Job: earth the side of a drive carrier's front to the metal wall of its bay, at two points. 100,000 a year.

Datum, mm: x outwards from the carrier's steel side wall, y up from the underside, z back from the front.

- Bay wall at x 3.1, at worst x 2.4. Both contacts must follow it, return by themselves, and not catch when the carrier slides in or out.
- A plastic runner covers the steel from z 17.7 back. One of its pegs, 2 mm, passes at y 6.7, z 20.2. The room under it spans y 2.8 to 10.6; it is 0.2 deep from z 17.7 to 18.5, and 0.8 deep from there to z 22.
- Forward of that, the runner leaves y 2.5 to 11 open.
- A flat cable, 0.15 thick, is stuck to the steel from y 10.45 up. Its groove in the runner lets it lie up to 0.25 lower.
- The front casting has two pockets for the contacts' free ends: y 2.7 to 6.3 and 7.1 to 10.7, z 3.5 to 11, floor at x 1.5.
- Contact with the steel must be bare metal.

One strip of hard 301 stainless serves both contacts: a common root, then two fingers, the lower 3 mm wide and the upper 2.6 mm, with 1.4 mm between them. The root lies flat on the steel with a 2.1 mm hole over the runner's peg, so the runner both locates and covers it, and no solder or screw is needed.

The upper finger is narrower because of the cable. At 3 mm wide it would put the strip's upper edge at y 10.4, only 0.05 mm from the cable, and 0.2 mm over it where the cable lies lowest. The edge is therefore at y 10, which clears the cable by 0.45 mm, and by 0.2 mm where it lies lowest.

Each finger rises to 4.5 mm off the steel and slopes back to its pocket. Slopes on both sides let the carrier slide in and out without catching, and the free end can slide on the pocket's floor as the finger is pressed.

The travel is long for such a short finger: 1.4 mm in normal use and 2.1 mm at worst. Bending stress at a given travel rises with thickness, so the strip is only 0.05 mm thick. Bends have a 0.4 mm radius, eight thicknesses, so that the hard strip does not crack on the multi-slide.

The part in OpenSCAD (millimetres):

```openscad
/*
Side EMI spring.

Y and Z are the brief's. X runs across from the carrier's middle: the steel's
outer face is at X = -35.6, and outwards is -X.
*/

$fn = 96;

FRAME_T = 0.6;
FRAME_IN = 35;
FRAME_OUT = FRAME_IN + FRAME_T;
PEGS = [[6.7, 20.2], [2.7, 64.2], [6.7, 108]];
PEG_HOLE = 2.1;
EMI_R = 0.4;
SIDE_YS = [3, 7.4];
SIDE_W = 3;
SIDE_T = 0.05;
SIDE_ROOT = 18.2;
SIDE_TOP = 10;  // cuts the upper finger to 2.6: the cable can lie as low as 10.2
SIDE_LINE = [
    [-FRAME_OUT - SIDE_T / 2, 21.8],
    [-FRAME_OUT - SIDE_T / 2, 17.4],
    [-38.8, 14.6],
    [-40.1, 11.7],
    [-37.1, 5.3]
];

function unit(v) = v / norm(v);
function left(v) = [-v.y, v.x];
function turned(v, angle) = [
    v.x * cos(angle) - v.y * sin(angle),
    v.x * sin(angle) + v.y * cos(angle)
];

// The arc round corner b, at a distance to the left of the middle line
function bend(a, b, c, middle, distance) =
    let (
        run = unit(b - a),
        next = unit(c - b),
        turn = atan2(cross(run, next), run * next),
        setback = middle * tan(abs(turn) / 2),
        reach = sign(turn) * middle,
        centre = b - run * setback + left(run) * reach,
        steps = ceil(abs(turn) / 360 * $fn)
    )
    [for (i = [0 : steps])
        centre - turned(left(run), turn * i / steps) * (reach - distance)];

// One side of the strip, from its first end to its last
function strip_side(points, middle, distance) =
    let (n = len(points))
    [
        points[0] + left(unit(points[1] - points[0])) * distance,
        for (i = [1 : n - 2])
            each bend(points[i - 1], points[i], points[i + 1], middle, distance),
        points[n - 1] + left(unit(points[n - 1] - points[n - 2])) * distance
    ];

// The section of bent strip, from the corners of its middle line and the inside radius of all bends.
module strip(points, thickness, radius) {
    middle = radius + thickness / 2;
    there = strip_side(points, middle, thickness / 2);
    back = strip_side(points, middle, -thickness / 2);

    // Down one side of the strip, and back up the other
    polygon(concat(there, [for (i = [len(back) - 1 : -1 : 0]) back[i]]));
}

module fingers() {
    translate([0, SIDE_TOP, 0])
        rotate([90, 0, 0])
            linear_extrude(SIDE_TOP - SIDE_YS[0])
                strip(SIDE_LINE, SIDE_T, EMI_R);
}

module gap() {
    translate([-50, SIDE_YS[0] + SIDE_W, 0])
        cube([50, SIDE_YS[1] - SIDE_YS[0] - SIDE_W, SIDE_ROOT]);
}

module peg_hole() {
    translate([-50, PEGS[0].x, PEGS[0].y])
        rotate([0, 90, 0])
            cylinder(d = PEG_HOLE, h = 50);
}

difference() {
    fingers();
    gap();
    peg_hole();
}
```
